The battery of a small warehouse vehicle slides out through an opening in the side wall, and this piece closes it. Sizes are from the middle of the main opening, looking at the wall from outside, with right towards the rear.
- Opening: 86 x 86 mm, widened at the upper right by a bay 34 mm wide and 39 mm high for the plug.
- Wall: 1.5 mm painted steel, with its lower edge 51 mm below the middle. M4 threads at −51 and +85 mm across, each 32 mm above and below.
- A foam pad, 72 x 42 mm, is bonded inside, centred 16 mm below the middle, and presses on the battery.
- Load: the 2.7 kg battery resting on it if the vehicle is tipped on its side, 27 N.
- Nothing may stand out more than 6 mm, screw heads included.
- One per vehicle, 300 a year. It is opened only for service.

It is opened seldom and lightly loaded, so a flat plate with four screws is enough. Hinges or a latch would cost more and stand out further. I cut it from 1.5 mm DC01, the same thickness as the wall, and powder coat it. With button heads it stands out 3.7 mm.

The plate is one plain rectangle, 150 x 98 mm, that covers both the opening and the bay. Its middle is therefore 17 mm to the right of the main opening's. It laps the wall by 15 mm left and right, where the screws are, and their 4.5 mm holes sit 7 mm in from the edge. Above and below it laps by only 6 mm, because the wall's lower edge is only 51 mm below the middle.

The corners are rounded to 5 mm, and tumbling takes off the sharp edges before coating, as people handle it. The inside stays flat for the foam pad.

The model, in CadQuery:

```python
"""Battery hatch."""

import cadquery as cq

SHELL_T = 1.5
CLEAR = {3: 3.4, 4: 4.5, 5: 5.5, 6: 6.6, 8: 8.4}
DOOR_W = 86
DOOR_H = 86
DOOR_LAP = 15
BAY_W = 34
DOOR_SCREWS = [(BAY_W / 2 + u, v) for u in (-68, 68) for v in (-32, 32)]

hatch = (
    cq.Workplane("XY")
    .center(BAY_W / 2, 0)
    .rect(DOOR_W + BAY_W + 2 * DOOR_LAP, DOOR_H + DOOR_LAP - 3)
    .extrude(SHELL_T)
    .edges("|Z")
    .fillet(5)
)
screw_holes = (
    cq.Workplane("XY")
    .pushPoints(DOOR_SCREWS)
    .circle(CLEAR[4] / 2)
    .extrude(SHELL_T)
)

result = hatch.cut(screw_holes)
```
